A laboratory table stands on four levelling studs, each ending in a ball that rests on a pad. Design the pad; heights are from the floor.

1. The ball's radius is 20 mm, its centre at 40 mm. The underside of a hexagon, 30 mm across flats, cuts it off at 26 mm.
2. A 12 mm spigot runs down from the ball to 6 mm. It carries a 24 mm washer, upper face at 12.5 mm, with a circlip below. They hold the pad when the table is lifted.
3. Worst load: 4,900 N downward, when a neighbouring foot hangs free.
4. The pad tilts up to 4° to suit the floor.
5. The stud turns under full load while the pad stays still. At 0.15 friction, the ball may take 18 N·m.
6. Clean-room air at 15 to 30 °C, wiped with isopropanol.
7. 1,200 pads a year.

The pad must pass 4,900 N to the floor through a joint that tilts and turns. All its faces are round about one axis, so I turn it from S235 bar and paint it.

- **Cone:** a 30° slope meets the ball on a 20 mm ring. Friction takes 0.15 × 4,900 × 10 mm / cos 30° = 8.5 N·m, within the 18 allowed. 
- **Bore:** 18 mm leaves 3 mm around the spigot. A 4° tilt uses 26 × tan 4° = 1.8 mm of it, and the washer still cannot pass.
- **Recess:** 34 mm wide and 14 mm deep, it keeps washer and circlip off the floor, with 1.5 mm of play for tilting.
- **Strength:** 8.7 mm of steel remains under the ball's ring, so shear is 4,900 / (π × 20 × 8.7) = 9 MPa.
- **Outside:** 95 mm across with 4 mm rounded rims, it presses on the floor with 4,900 / 5,040 = 1 MPa. Its 24 mm height leaves 2 mm under the hexagon for tilting.

The part in FreeCAD (millimetres):

```python
"""Foot pad."""

import math

import FreeCAD as App
import Part
from FreeCAD import Vector

FOOT_D, FOOT_H, FOOT_R = 95, 24, 4
HEX_Z = 26
HEX_H = 14
BALL_R, CONE_SLOPE = 20, 30  # the stud's ball turns in a greased cone of the pad, which tilts up to 4 degrees to suit the floor
SOCKET_D = 18
RECESS_D, RECESS_H = 34, 14  # room for washer and circlip in the sole
BALL_Z = HEX_Z + HEX_H
CONE_H = FOOT_H - BALL_Z + BALL_R / math.cos(math.radians(CONE_SLOPE))
CONE_D = 2 * CONE_H / math.tan(math.radians(CONE_SLOPE))

pad = Part.makeCylinder(FOOT_D / 2, FOOT_H)
pad = pad.makeFillet(FOOT_R, [e for e in pad.Edges if isinstance(e.Curve, Part.Circle)])
pad = pad.cut(Part.makeCylinder(SOCKET_D / 2, FOOT_H))
pad = pad.cut(Part.makeCone(0, CONE_D / 2, CONE_H, Vector(0, 0, FOOT_H - CONE_H)))
pad = pad.cut(Part.makeCylinder(RECESS_D / 2, RECESS_H))

result = pad.removeSplitter()
Part.show(result)
```
